Each of the rover's two suspension arms rocks ±14° on one stub axle; we need 40 axles a year.

All distances run inward from the flat inner face of the arm's lever, which is 3 mm thick and has a 6.2 hole for an M6 × 12 screw from outside. Two flanged plastic bushes, bore 12 and 9 long, sit in a fixed sleeve with their flanges facing apart: the outer flange's face is at 9, the inner one's at 65. The axle must be held lengthwise between these faces with a little play. Beyond the inner bush there is room up to 79, where a box wall stands, and a spanner reaches in from below.

In the worst case the wheels load the axle with 123 N upward, 28 mm outside the lever's face, and 61 N along its line, 152 mm below it. The surroundings are full of fine abrasive dust, and nobody will oil it.

The bushes fix a 12 mm journal; the question is whether it is strong enough. At the outer bush the moment is 123 × 42 + 61 × 152 = 14,400 N·mm, which gives about 85 MPa in a 12 mm shaft. Stainless steel 303 has ample reserve, turns easily and stays smooth without oil.

A 22 mm collar, 9 long, fills the gap between lever and bush flange. Its wide face takes the tilt. The flats narrow that face to 19, and the axle may be clamped at any angle, so the edge can be as near as 9.5: (123 × 28 + 61 × 152) / 9.5 = 1,340 N there, still below the clamping force of the M6 screw. The thread for that screw is 11 deep, since 9 mm of it gets past the lever.

At the other end an M8 thread takes a washer and lock nut. They tighten against the journal's shoulder, not against the bush, which leaves 0.2 of end play. A relief groove lets the thread run out before the shoulder. Two flats, 19 across, hold the axle while screw or nut is turned.

The part in OpenSCAD (millimetres):

```openscad
// Pivot axle, along z. z = 0 is the rover's middle; the lever's inner face lies at z = 151, and inward is toward -z.

$fn = 96;
eps = 0.01;

SIDES = [1, -1];  // the two flats, toward +x and -x
PROFILE = 20;
BEAM_Y = 174;
BEAM_IN = BEAM_Y - PROFILE;
LEVER_T = 3;
AXLE_D = 12;
COLLAR_D = 22;
COLLAR_Y = 142;
AXLE_END = 74;
AXLE_TAP = 11;
AXLE_RELIEF = [6.2, 2.5];
AXLE_FLATS = 19;  // a spanner holds the axle here against its screw and its nut
AXLE_FLAT_L = 7;
SHEET = 2;
BODY_W = 183;
SKIRT_PLAY = 0.5;  // on each side, between the body's frame and its cover
FRAME_Y = BODY_W / 2 - SHEET - SKIRT_PLAY;
FRAME_IN = FRAME_Y - SHEET;

AXLE_TOP = BEAM_IN - LEVER_T;
AXLE_SHOULDER = FRAME_IN - 1.2;  // 0.2 of end play over the bushes' flanges

r = AXLE_D / 2 - 0.02;

// Blind hole, down from z = 0.
module bore(diameter, depth) {
    translate([0, 0, -depth])
        cylinder(d = diameter, h = depth + eps);
}

module axle() {
    difference() {
        rotate_extrude()
            polygon([
                [0, AXLE_END],
                [3.2, AXLE_END],
                [4, AXLE_END + 0.8],
                [4, AXLE_SHOULDER - AXLE_RELIEF[1]],
                [AXLE_RELIEF[0] / 2, AXLE_SHOULDER - AXLE_RELIEF[1]],
                [AXLE_RELIEF[0] / 2, AXLE_SHOULDER],
                [r - 0.4, AXLE_SHOULDER],
                [r, AXLE_SHOULDER + 0.4],
                [r, COLLAR_Y],
                [COLLAR_D / 2, COLLAR_Y],
                [COLLAR_D / 2, AXLE_TOP - 0.5],
                [COLLAR_D / 2 - 0.5, AXLE_TOP],
                [0, AXLE_TOP]
            ]);

        translate([0, 0, AXLE_TOP])
            bore(6, AXLE_TAP);

        for (side = SIDES)
            translate([side * (AXLE_FLATS + COLLAR_D) / 2, 0, AXLE_TOP - AXLE_FLAT_L / 2 + eps / 2])
                cube([COLLAR_D, 2 * COLLAR_D, AXLE_FLAT_L + eps], center = true);
    }
}

axle();
```
